The arm carries 18 N m from a motor housing beside the left knee to a cuff behind the thigh. Origin: on the knee axis, 6.6 mm inboard of the housing's back; x rearward, y up, z outward. Its root fills a 59.3 mm wide pocket from y = 37, roof at z = 13.6, with M4 screws at (±24.5, 42.5) and (±12.5, 52). The housing's cover, above the roof, reaches y = 61.5. A 14 × 5.4 mm plug passes at y = 46 in a seal with an 18.2 × 9.6 × 1.2 flange; its 7 × 2.5 cable comes down x = 0. At z = 7.3, M2 screws at (±6, 84) and (±6, 104) clamp a suspender, which may pull 100 N upward. The cuff turns on an M4 countersunk screw at (87, 150, -67), axis 5° off x, with a 3 mm stop pin 9.5 mm nearer the housing. It loads the arm with 120 N rearward. The thigh lies below z = 5 to x = 30, then curves at 50 mm radius. Outdoor use; 5,000 a year.

The cuff's 120 N acts 81 mm inboard of the pocket's roof, so the arm must resist 120 × 0.081 = 9.7 N m of twist as well as bending. An open channel would be weak in twist, so the band behind the thigh is solid. It runs from 36 mm wide and 8.3 high at the root to 26 wide and 5.5 high near the tip.

At 5,000 a year this double-curved shape is die cast in A380. Holes are drilled and tapped in a jig, and the arm is painted.

The root tapers about 2° a side and has 0.15 mm of play in its pocket. The four screws hold it by friction. If it slips, the pocket stops it sideways and downward only: it is open at the top and its sides are under 10 mm long, so the screws themselves, with 0.25 mm of play all round in their holes, must stop it from turning or rising. A recess 1 mm deep squeezes the plug's seal by 0.2 mm.

The arm forks above the root. A straight stub takes the suspender and hides a duct for the cable, where a rib pinches the cable by 0.3 mm. The crotch of the fork is filled and rounded.

The part in CadQuery (millimetres):

```python
"""Left thigh arm."""

import math
import cadquery as cq

POD_R, POD_RISE = 49.5, 12  # the upper half is drawn out toward the thigh arm
PRESS = 0.02
DOWEL_D = 3
PLUG_R = 46
LEG_PLUG = (14, 5.4)
CABLE_D, CABLE_W = 2.5, 7  # a flat cable: two cores of 1 mm² and the CAN pair
GROMMET_WALL = 1
GROMMET_FLANGE = 1.1
GROMMET_RECESS = 1
WRAP_ANGLE = 85
THIGH_WRAP = (7.3, -31, 54)  # in a squat the band passes between the two branches of the arm that runs down the shank, clear of both
THIGH_BAND = [(-21, 52, 15, 52, 8.3), (-23, 66, 13, 70, 7.9), (-31, 81, 6, 96, 7.1), (-41, 95, -10, 113, 6.5), (-51, 108, -28, 126, 6.2), (-66, 122, -51, 144, 5.8), (-84, 133, -75, 157, 5.6), (-109, 137, -107, 163, 5.5), (-136, 137, -136, 163, 5.5)]
THIGH_STUB = [(-6, 52, 20, 52, 9.6), (-7, 66, 17, 66, 9.6), (-9, 80, 14, 80, 9.2), (-10, 100, 12, 100, 8.4), (-11, 118, 11, 118, 7.6), (-12, 134, 12, 134, 7)]
THIGH_BLEND = [(-27, 122, -31, 112, 3), (-19, 120, -20, 107, 4), (-13.5, 121, -8, 110, 4.4), (-11.5, 125, -5, 121, 3.6), (-10.8, 131, -6, 131, 2)]  # rounds the fork
THIGH_SWIVEL = (-136, 150)
STUB_BAY = (11, 107, 28, 78, 13)  # middle, across, along, slant; behind it the neck is solid, for the torsion
LUG_HALF, LUG_FROM, LUG_FACE = 29.5, 37, 13.6
LUG_SCREWS = [(-24.5, 42.5), (-12.5, 52), (12.5, 52), (24.5, 42.5)]
LUG_BAYS, LUG_BAY = [(-14.2, 42.4), (14.2, 42.4)], (8.6, 6.6)
LUG_SCREW_SEAT = 9.7
CLAMP_SCREWS = [(-6, 84), (6, 84), (-6, 104), (6, 104)]
CLAMP_THREAD, CLAMP_DRILLED, CABLE_GRIP = 3.5, 4.3, 0.3
CLAMP_FROM = 76
CLAMP_TO = 110
STUB_WALL = 1.5
STOP_PIN_R = 9.5
TIP_T = 5.3


def polar(radius, angle):
    return radius * math.cos(math.radians(angle)), radius * math.sin(math.radians(angle))


def revolved(*points):
    """A half section (radius, level), revolved about Z."""
    return cq.Workplane("XZ").polyline(points).close().revolve(360, (0, 0, 0), (0, 1, 0))


def at_spots(tool, spots):
    """Copies of a tool at those points."""
    return cq.Workplane().pushPoints(spots).eachpoint(lambda loc: tool.val().moved(loc))


def egg(radius, level):
    """The pod's outline: half a circle below, and above it a flatter arc each side and a tighter one at the top."""
    side, crest = 5 / 3 * POD_RISE, 7 / 4 * POD_RISE  # the centres of those arcs, from the axis
    turn = math.degrees(math.atan2(crest, side))

    def flank(hand, angle):
        x, y = polar(radius + side, angle)
        return hand * (x - side), y

    return (
        cq.Workplane(origin=(0, 0, level))
        .moveTo(*flank(-1, 0))
        .threePointArc((0, -radius), flank(1, 0))
        .threePointArc(flank(1, turn / 2), flank(1, turn))
        .threePointArc((0, radius + POD_RISE), flank(-1, turn))
        .threePointArc(flank(-1, turn / 2), flank(-1, 0))
        .close()
        .val()
    )


def pod(*sections):
    """A drafted block with the pod's outline, through sections (radius, level)."""
    return cq.Workplane(obj=cq.Solid.makeLoft([egg(*section) for section in sections], True))


def cone(radius, start, end, draft=1.5):
    """A boss or core pin with that radius at start, which narrows toward end."""
    tip = radius - abs(end - start) * math.tan(math.radians(draft))
    return revolved((0, start), (radius, start), (tip, end), (0, end))


def tapped(size, pitch, face, thread, drilled):
    """A blind tapped hole from the level face: thread and full drill diameter end at those levels."""
    core, way = (size - pitch) / 2, math.copysign(1, drilled - face)
    return revolved((0, face), (size / 2, face), (size / 2, thread), (core, thread), (core, drilled), (0, drilled + way * 0.36 * core))


def rounded_box(width, depth, corner, levels, at=(0, 0)):
    """A drafted box through levels (z, how far its sides stand in)."""
    sections = [
        cq.Sketch()
        .rect(width - 2 * inset, depth - 2 * inset)
        .vertices()
        .fillet(max(corner - inset, 0.3))
        .moved(cq.Location(cq.Vector(*at, z)))
        for z, inset in levels
    ]
    return cq.Workplane().placeSketch(*sections).loft(ruled=True)


def on_wrap(wrap, x, y, height):
    """The point that lies height above (x, y) of a wrap."""
    level, start, radius = wrap
    if x >= start:
        return cq.Vector(x, y, level + height)
    turn = min((start - x) / radius, math.radians(WRAP_ANGLE))
    straight = start - x - radius * turn
    return cq.Vector(start - (radius + height) * math.sin(turn) - straight * math.cos(turn), y, level - radius + (radius + height) * math.cos(turn) - straight * math.sin(turn))


def swivel_seat(wrap, spot):
    """The cuff's frame on the inner face of an arm's tip, with z outward."""
    seat = on_wrap(wrap, *spot, 0)
    return cq.Plane(origin=seat, xDir=(0, 1, 0), normal=on_wrap(wrap, *spot, 1) - seat)


def limb_side(wrap):
    """All that lies on the limb's side of a wrap."""
    start, curl = wrap[1], wrap[2] * math.radians(WRAP_ANGLE)
    points = [on_wrap(wrap, x, 0, 0) for x in (150, start, start - curl / 2, start - curl, start - curl - 120)]
    a, b, c, d, e = ((p.x, p.z) for p in points)
    return (
        cq.Workplane("XZ", origin=(0, -400, 0))
        .moveTo(*a)
        .lineTo(*b)
        .threePointArc(c, d)
        .lineTo(*e)
        .lineTo(a[0], e[1])
        .close()
        .extrude(-800)
    )


def nosed(rows, length=13):
    """Rows with a round tip added."""
    x, y0, _, y1, height = rows[-1]
    middle, half = (y0 + y1) / 2, (y1 - y0) / 2
    return rows + [(x - length * along, middle - half * wide, x - length * along, middle + half * wide, height * high) for along, wide, high in ((0.4, 0.93, 0.96), (0.7, 0.74, 0.82), (0.9, 0.48, 0.62), (1, 0.26, 0.42))]


def even(rows, step=7):
    """Rows at even steps, on curves that pass through the given ones and never overshoot them."""
    runs = [max(math.dist(a[:2], b[:2]), math.dist(a[2:4], b[2:4])) for a, b in zip(rows, rows[1:])]
    rates = [[(v - u) / h for u, v in zip(a, b)] for a, b, h in zip(rows, rows[1:], runs)]
    slopes = [rates[0], *([2 * p * q / (p + q) if p * q > 0 else 0 for p, q in zip(a, b)] for a, b in zip(rates, rates[1:])), rates[-1]]
    out, count = [], round(sum(runs) / step)
    for i in range(count + 1):
        s, k = i * sum(runs) / count, 0
        while k < len(runs) - 1 and s > runs[k]:
            s, k = s - runs[k], k + 1
        t, h = s / runs[k], runs[k]
        out.append([(1 + 2 * t) * (1 - t) ** 2 * a + t * (1 - t) ** 2 * h * p + t * t * (3 - 2 * t) * b + t * t * (t - 1) * h * q for a, b, p, q in zip(rows[k], rows[k + 1], slopes[k], slopes[k + 1])])
    return out


def crowned(wrap, rows, wall=0.0, land=0.0, flank=1.45, sunk=1.0, step=7, full=2.0):
    """A band with a crowned back, lofted along a wrap and sunk into it. flank is the slope of its edges, full the least power of its crown; wall and land give the hollow under it."""
    sections = []
    for x0, y0, x1, y1, height in even(rows, step):
        half = math.dist((x0, y0), (x1, y1)) / 2
        power = max(full, flank * half / height)
        high, share = height - wall, 1 - land / half
        reach = (1 + sunk / high) ** (1 / power)
        spot = lambda t, n: on_wrap(wrap, (x0 + x1 + t * share * (x1 - x0)) / 2, (y0 + y1 + t * share * (y1 - y0)) / 2, n)
        across = [reach * math.sin(1.2 * k / 6) / math.sin(1.2) for k in range(-6, 7)]
        back = cq.Edge.makeSpline([spot(t, high * (1 - abs(t) ** power)) for t in across], parameters=list(range(13)))
        under = cq.Edge.makeSpline([spot(t, -sunk) for t in across[::-1]], parameters=list(range(13)))
        sections.append(cq.Wire.assembleEdges([back, under]))
    return cq.Workplane(obj=cq.Solid.makeLoft(sections))


def bay(x, y, across, along, slant):
    """The drafted block that bounds an arm's hollow."""
    return rounded_box(across, along, 3, [(-22, -0.5), (22, 1)]).rotate((0, 0, 0), (0, 0, 1), slant).translate((x, y, 0))


def swivel_holes(wrap, spot):
    """The countersunk hole for a cuff's screw, and the hole for its stop pin."""
    along = cq.Location(swivel_seat(wrap, spot))
    screw = revolved((0, -1), (2.25, -1), (2.25, TIP_T - 2.23), (5.48, TIP_T + 1), (0, TIP_T + 1))
    pin = cq.Workplane(origin=(0, -STOP_PIN_R, -1)).circle((DOWEL_D - PRESS) / 2).extrude(9)
    return cq.Workplane().newObject([hole.val().moved(along) for hole in (screw, pin)])


def lug(play, start, end):
    """The thigh arm's root, or with play its pocket in the housing."""
    lean = 0.035 * (LUG_FACE - start)
    return rounded_box(2 * LUG_HALF, 40, 5, [(start, -play - lean), (end, -play)], at=(0, LUG_FROM + 20))


def round_leg_plug(more, levels):
    """A drafted block that stands so much outside the leg plug."""
    return rounded_box(*(size + 2 * more for size in LEG_PLUG), 1.3 + more, levels, at=(0, PLUG_R))


def thigh_arm_casting():
    level = THIGH_WRAP[0]
    stub_room = (
        crowned(THIGH_WRAP, [(x0, y0 + 2, x1, y1 + 2, h) for x0, y0, x1, y1, h in THIGH_STUB], STUB_WALL, 2, flank=3, sunk=1.5)
        .intersect(bay(*STUB_BAY))
        .union(rounded_box(CABLE_W + 0.8, 76, 2, [(level - 1, 0), (level + CABLE_D + 0.4, 0.2)], at=(0, PLUG_R + 37)))
        .union(rounded_box(CABLE_W, 14, 2, [(level - 1, 0), (level + CABLE_D + 0.2, 0.2)], at=(5, CLAMP_FROM - 1.5)))  # opens the duct into the bay without a feather edge
        .cut(at_spots(cone(2.6, 20, level - 3, 2), CLAMP_SCREWS))
        .cut(rounded_box(40, 1.6, 0.5, [(level + CABLE_D - CABLE_GRIP, 0), (22, -0.4)], at=(0, (CLAMP_FROM + CLAMP_TO) / 2)))  # a rib that grips the cable
    )
    root = lug(0, level, LUG_FACE).intersect(pod((POD_R - 1, level - 1), (POD_R - 1.3, LUG_FACE + 1)))
    arm = (
        crowned(THIGH_WRAP, nosed(THIGH_BAND))
        .union(crowned(THIGH_WRAP, THIGH_STUB, flank=3, sunk=1.3))
        .union(crowned(THIGH_WRAP, THIGH_BLEND, sunk=0.7, step=3))
        .cut(limb_side(THIGH_WRAP))
        .cut(pod((POD_R + 0.4, LUG_FACE - 0.3), (POD_R + 0.8, LUG_FACE + 12)))  # keeps the neck at least 0.4 off the housing's cover
        .union(root)
        .cut(stub_room)  # the cable's duct
        .cut(round_leg_plug(0.3, [(level - 1, -0.2), (LUG_FACE + 1, 0)]))  # guides the leg plug
        .cut(round_leg_plug(GROMMET_WALL + GROMMET_FLANGE + 0.3, [(LUG_FACE - GROMMET_RECESS, 0), (LUG_FACE + 1, -0.1)]))
        .cut(at_spots(cone(4.1, level - 1, LUG_SCREW_SEAT, 3), LUG_SCREWS))
        .cut(at_spots(rounded_box(*LUG_BAY, 2, [(level - 1, 0), (LUG_FACE - 2.4, 0.25)]), LUG_BAYS))
    )
    return arm


def make_thigh_arm_right():
    level = THIGH_WRAP[0]
    return (
        thigh_arm_casting()
        .cut(cq.Workplane(origin=(0, 0, LUG_FACE)).pushPoints(LUG_SCREWS).circle(4.5 / 2).extrude(5, both=True))
        .cut(at_spots(tapped(2, 0.4, level, level + CLAMP_THREAD, level + CLAMP_DRILLED), CLAMP_SCREWS))
        .cut(swivel_holes(THIGH_WRAP, THIGH_SWIVEL))
    )


result = make_thigh_arm_right().mirror("YZ")
```
